Design the former for the trip coil of a circuit breaker, 2,000 a year. It stands between the legs of a steel yoke, 50 mm apart, whose back is 25 mm from the coil's axis. It carries 1,000 turns of 0.375 mm enamelled wire, wound up to 29 mm in diameter and pulsed at 24 V, and must insulate them from the steel. Inside it are a 15 mm magnet, a 14.6 mm spring and a plunger with a 14.8 mm collar, which slides 8.5 mm in the upper half. A 15.29 mm plug reaches 5 mm in from the lower leg. The breaker's plastics must be flame-retardant.

The wall between coil and plunger should be thin, since it only pushes the winding outward, yet it must stand the pull of 1,000 turns. Glass-filled polyamide 6 of grade V0 is stiff enough for this and resists flame, and injection moulding makes the spool in one shot.

- **Bore:** 15.2 mm at mid-length, opening to 15.7 mm at both ends. Two core pins meet in the middle and each draws out of its own half. The collar keeps at least 0.4 mm, and the plug enters where the bore is already about 15.6 mm.
- **Barrel:** 18.5 mm outside, so the wall is 1.4 to 1.65 mm.
- **Flanges:** 33 mm across, 2 mm beyond the winding all round, which keeps the wire off the yoke's legs. They thin from 2 mm at the root to 1.6 mm at the rim, so the two slides that form the winding room come free. A 0.8 mm radius strengthens the root.
- **Length:** 49.5 mm, which slips between the legs.

The part in build123d (millimetres):

```python
"""Bobbin."""

from build123d import *

BORE = 15.2
YOKE_GAP = 50
BOBBIN_D, BOBBIN_FLANGE, COIL_D = 18.5, 2, 29

half, r = YOKE_GAP / 2 - 0.25, COIL_D / 2 + 2
with BuildPart() as part:
    with BuildSketch(Plane.XZ):
        Polygon((BORE / 2, 0), (BOBBIN_D / 2, 0), (BOBBIN_D / 2, half - BOBBIN_FLANGE), (r, half - BOBBIN_FLANGE + 0.4), (r, half), (BORE / 2 + 0.25, half), align=None)
        fillet(vertices().sort_by_distance((BOBBIN_D / 2, half - BOBBIN_FLANGE))[0], 0.8)
        mirror(about=Plane.XZ)
    revolve()

result = part.part
```
